Six transistors under a robot joint's drive board give off 4.8 W. Lead this heat down to the motor cover, past an encoder and a spinning wheel.

Zero is the cover's top face; radii are from the joint's axis, along the part's centre line. The board's underside is at 25.6. The transistors lie over a patch 14 mm wide, from radius 26.5 to 40.5, and 33 mm long. A soft pad, 1.5 mm thick, goes between, to be squeezed to 1.0. Below the patch is the encoder, out to radius 36.4, with parts up to 21.4 high. The wheel's arms sweep out to radius 43.2 at heights of 5 to 6.2. The housing's wall is at radius 55. The cover has two M3 threads at radius 47.5, 12 mm each side of the centre line, for 25 mm screws that should enter it by 6 mm.

Room air reaches 40 °C. We need 2,400 a year.

The part has to stand outside the wheel and reach in over the encoder. That shape is the same along its whole length, so it is an extruded 6063-T6 section, sawn to 34 mm and drilled in a jig. A year's need is only about 82 m of section, plus saw cuts.

The foot runs from radius 44.5 to 50.5, which leaves 1.3 mm to the wheel's arms. It is 19 mm high, so the 25 mm screws enter the cover by 6 mm.

From the foot a sloping web leads in to a shelf 15 mm wide and 2.6 mm thick. Its top is at 24.6, which squeezes the pad to 1.0 mm. Its underside, at 22.0, clears the encoder's highest part by 0.6 mm. The web slopes so that the heat takes a short way down. All the section's edges are rounded to 0.5 mm.

CAD program (CadQuery, mm):

```python
"""Heat block."""

import cadquery as cq

CLEARANCE = {2.5: 2.9, 3: 3.4, 4: 4.5, 5: 5.5, 8: 9}
LOW_POST = 18
SHORT_POST = 6
BOARD = 1.6
DRIVE_Z = LOW_POST + BOARD + SHORT_POST
HEAT_LENGTH = 34
HEAT_SCREW_SPAN = 24
HEAT_SCREW = 3
HEAT_FOOT_R, HEAT_FOOT, HEAT_KNEE, HEAT_SEAT, HEAT_CORNER = 47.5, 6, 12, 19, 0.5
SHELF_R, SHELF_WIDTH, SHELF, SHELF_WEB = 26, 15, 2.6, 3.5
PAD = 1.5
PAD_SQUEEZE = 0.5
SHELF_TOP = DRIVE_Z - PAD + PAD_SQUEEZE


def heat_block_section():
    """A foot outside the star wheel, and a web that carries the shelf in over the motor encoder."""
    inner, outer, edge, under = HEAT_FOOT_R - HEAT_FOOT / 2, HEAT_FOOT_R + HEAT_FOOT / 2, SHELF_R + SHELF_WIDTH, SHELF_TOP - SHELF
    corners = [(inner, 0), (outer, 0), (outer, HEAT_SEAT), (inner - HEAT_CORNER, HEAT_SEAT), (edge, SHELF_TOP), (SHELF_R, SHELF_TOP), (SHELF_R, under), (edge - SHELF_WEB, under), (inner, HEAT_KNEE)]
    return cq.Workplane("XZ").polyline(corners).close()


def make_heat_block():
    screws = cq.Workplane("XY", origin=(HEAT_FOOT_R, 0, HEAT_SEAT))
    return (
        heat_block_section()
        .extrude(HEAT_LENGTH / 2, both=True)
        .edges("|Y")
        .fillet(HEAT_CORNER)
        .copyWorkplane(screws)
        .pushPoints([(0, side * HEAT_SCREW_SPAN / 2) for side in (-1, 1)])
        .hole(CLEARANCE[HEAT_SCREW])
    )


result = make_heat_block()
```
